- Job: front board of a humidor box, above a drawer slot. It carries a humidity dial and two latch keepers.
- Datum: box underside, middle of the front, outer face. The drawer's top is at 18.5 mm and needs 0.5 mm of play; the lid rests at 80 mm.
- Side walls, 11 mm thick, stand 466 mm apart over their outer faces. Their open slots are at 0–28.05 (shared with the drawer), 35.95–44.05, 51.95–60.05 and 67.95–76.05 mm.
- Dial: centre at 52 mm height; body 37 mm across and 10.5 mm long behind a 44 mm bezel. An O-ring of 1.5 mm cord sits in a 35 mm groove and needs a fifth of squeeze.
- Keepers at x = ±167: a 2 x 8 screw at 74 mm, through 2.2 mm of metal; pegs 2 mm across and 3 mm long, 11 mm either side, at 75.5 mm. About 30 N each.
- Drawer magnets, 5 mm discs, face up at x = ±178, 5.5 mm behind the outer face. Matching 5 x 3 discs must not rub.
- Quantity: 1,500 a year.

The dial's body is 10.5 mm long, so an 11 mm cedar board hides it completely. The board runs from 19 to 80 mm, and its fingers fill the side walls' slots with 0.1 mm for glue on each flank.

The bore follows from the ring. Between a 35 mm groove and a 37.4 mm bore there is 1.2 mm for a 1.5 mm cord, which is a squeeze of 20%. The free ring measures 38 mm, so I open the mouth to 39 mm with a 0.8 mm chamfer. It starts easily, and the bezel covers the cut.

The keeper screws get 1.4 mm pilots, 6.3 mm deep. The peg holes are 2.2 mm across and 3.5 mm deep, so the pegs don't bottom and they keep each keeper from turning.

In the lower edge, two seats 3.2 mm deep sink the 3 mm magnets by 0.2 mm. A jig places all the holes.

The model, in FreeCAD:

```python
"""Front wall."""

import FreeCAD as App
import Part
from FreeCAD import Vector

WIDTH = 466
HEIGHT = 106
WALL = 11
RIM = 80                                    # where body and lid meet
SILL = 19                                   # underside of the front wall
FINGER, FIRST_FINGER = 8, 12
FINGER_PLAY = 0.1
FINGERS = range(FIRST_FINGER, HEIGHT, 2 * FINGER)
SLOT = FINGER + FINGER_PLAY
LONG_SLOTS = [(z - FINGER_PLAY / 2, z - FINGER_PLAY / 2 + SLOT) for z in FINGERS]
CATCH_X, CATCH_D = 178, 5                   # neodymium discs: two pairs lift the shut front against the sill and close the gap there
CATCH_SEAT = 3.2
LATCH_SCREW = (2, 8)
PILOT, CLEAR, SPARE = 0.7, 0.2, 0.5         # pilot per diameter; play in a clearance hole; depth under a tip
LATCH_X = 167
KEEPER_Z = RIM - 6
KEEPER_GRIP = 2.2
PEG_X = 11
PEG_D = 2
PEG_L = 3
PEG_Y = 1.5
GAUGE_Z = 52
BORE = 37.4
LEAD_IN = 0.8                               # for the ring, under the bezel


def pilot(screw, grip):
    """Diameter and depth of the pilot for a screw that passes through `grip` first."""
    return PILOT * screw[0], screw[1] - grip + SPARE


SIDES = (-1, 1)
INWARD = Vector(0, 1, 0)


def fingered(length, heights, slots):
    """A wall's board with the slots of its finger joints."""
    low, high = heights
    board = Part.makeBox(length, WALL, high - low, Vector(-length / 2, 0, low))
    for bottom, top in slots:
        for s in SIDES:
            x = s * (length - WALL) / 2 - WALL / 2
            board = board.cut(Part.makeBox(WALL, WALL, top - bottom, Vector(x, 0, bottom)))
    return board


wall = fingered(WIDTH, (SILL, RIM), LONG_SLOTS[1:])

pilot_d, pilot_depth = pilot(LATCH_SCREW, KEEPER_GRIP)
for s in SIDES:
    wall = wall.cut(Part.makeCylinder(pilot_d / 2, pilot_depth, Vector(s * LATCH_X, 0, KEEPER_Z), INWARD))
    for t in SIDES:
        peg = Vector(s * LATCH_X + t * PEG_X, 0, KEEPER_Z + PEG_Y)
        wall = wall.cut(Part.makeCylinder((PEG_D + CLEAR) / 2, PEG_L + SPARE, peg, INWARD))

for s in SIDES:
    wall = wall.cut(Part.makeCylinder((CATCH_D + CLEAR) / 2, CATCH_SEAT, Vector(s * CATCH_X, WALL / 2, SILL)))

gauge = Vector(0, 0, GAUGE_Z)
sink = BORE / 2 + LEAD_IN
wall = wall.cut(Part.makeCylinder(BORE / 2, WALL, gauge, INWARD))
wall = wall.cut(Part.makeCone(sink, 0, sink, gauge, INWARD))

result = wall
Part.show(result)
```
